This shaft joins motor, brake and encoder to the gear input of a robot's shoulder joint. Distances run backward from the gear's input face, which is 54 mm across with four M4 threads on a 45 mm circle. A magnet ring, bore 62 and 25 long, starts at 2 mm. A 6805 bearing (25 × 37 × 7) sits from 38.5 to 45.5. Behind it, two brake washers with 25.2 mm bores, each with a flat 11.8 mm from the axis, must turn with the shaft. An M25 × 1 nut with its front face at 55 squeezes them with 320 N, and they slip at 4.2 N m. An encoder ring, bore 23 and 4 wide, ends at 63.5. An 18 mm tube turns separately inside. The motor gives up to 6 N m at 2,500 rpm. 300 are needed a year.

Everything here is round except one flat, so I turn it from C45 bar, which takes a fine thread and ground seats. At the front a pocket 54 mm across and 2 deep centres the shaft on the gear. Four 4.5 mm holes run through the thick body, with the screw heads behind the magnets.

The magnet seat is 61.94 mm, leaving 0.06 for adhesive, and a 67 mm collar stops the ring. The bearing seat is ground to 25.01 against a 28.2 mm shoulder, which touches only the inner ring. Behind it a flat 0.8 mm deep drives both washers. The encoder seat is ground to 23.02 for a press fit, and the step up to the thread locates the ring.

The 20 mm bore clears the inner tube by 1 mm all round. It leaves 1.5 mm of wall under the encoder ring. Near the thread, 4.2 N m gives only about 4 MPa.

The model, in FreeCAD:

```python
"""Shoulder rotor shaft. z = 0 is the gear's seat; the gear's input face lies at z = -43.5, and the shaft runs back from it toward -z."""

import math
import FreeCAD as App
import Part
from FreeCAD import Vector

# strain wave gear
in_z = 43.5
in_d = 54
in_r = 22.5
in_m = 4
# frameless motor
stack = 25
rotor_bore = 62
carrier_z = 84  # seat to the bearing carrier
carrier_t = 5
post_len = 22  # standoffs

# What sits on a rotor's tail and runs through it. Shoulder and elbow share one set.
tail_d = 25
tail_bore = 20
bearing_w = 7
inner_ring_d = 28.8
tail_seat_d = tail_d - 2

INPUT_SCREWS = 4
SHIM = 1
TAIL_FLAT = 0.8
RING_T = 4
READER_T = 3.5
READ_GAP = 0.5
FIT = 0.03
GLUE = 0.06
BEARING_PRESS = 0.01
RING_PRESS = 0.02
CLEAR = {2: 2.4, 2.5: 2.9, 3: 3.4, 4: 4.5, 5: 5.5, 6: 6.6, 8: 9, 10: 11}


def polar(r, angle):
    return r * math.cos(math.radians(angle)), r * math.sin(math.radians(angle))


def circle_of(r, count, start=0):
    return [polar(r, start + 360 * k / count) for k in range(count)]


def chamfered(points):
    """Corners (r, z) of a turned section; (r, z, c) is a corner with a chamfer c."""
    out = []
    for before, corner, after in zip(points[-1:] + points[:-1], points, points[1:] + points[:1]):
        p = Vector(corner[0], 0, corner[1])
        if len(corner) > 2:
            for other in (before, after):
                along = Vector(other[0], 0, other[1]) - p
                out.append(p + along * (corner[2] / along.Length))
        else:
            out.append(p)
    return out


def section(points):
    corners = chamfered(points)
    return Part.Face(Part.makePolygon(corners + corners[:1]))


stack_end = in_z + 2 + stack
carrier_back = carrier_z + carrier_t
tail_end = carrier_back + post_len - READER_T - READ_GAP
behind, bearing = -carrier_back - SHIM / 2, bearing_w - carrier_back

collar = rotor_bore / 2 + 2.5
seat = (rotor_bore - GLUE) / 2
journal = (tail_d + BEARING_PRESS) / 2
shoulder = inner_ring_d / 2 - 0.3
tail = (tail_d - FIT) / 2
ring_seat = (tail_seat_d + RING_PRESS) / 2

shaft_section = [
    (tail_bore / 2, -tail_end, 0.2),
    (ring_seat, -tail_end, 0.3),
    (ring_seat, RING_T - tail_end),
    (tail, RING_T - tail_end, 0.5),
    (tail, behind - 1),
    (journal, behind),
    (journal, bearing),
    (shoulder, bearing),
    (shoulder, -stack_end),
    (seat, -stack_end, 0.4),
    (seat, -in_z - 2),
    (collar, -in_z - 2),
    (collar, 2 - in_z, 0.3),
    (in_d / 2, 2 - in_z, 0.4),
    (in_d / 2, -in_z),
    (tail_bore / 2, -in_z),
]

part = section(shaft_section).revolve(Vector(0, 0, 0), Vector(0, 0, 1), 360)

for x, y in circle_of(in_r, INPUT_SCREWS, 45):
    part = part.cut(Part.makeCylinder(CLEAR[in_m] / 2, tail_end, Vector(x, y, -tail_end)))

# the flat that drives the two friction washers
flat = Part.makeBox(2 * TAIL_FLAT, tail_d, carrier_z,
                    Vector(tail_d / 2 - TAIL_FLAT, -tail_d / 2, behind - carrier_z))
part = part.cut(flat)

result = part
Part.show(result)
```
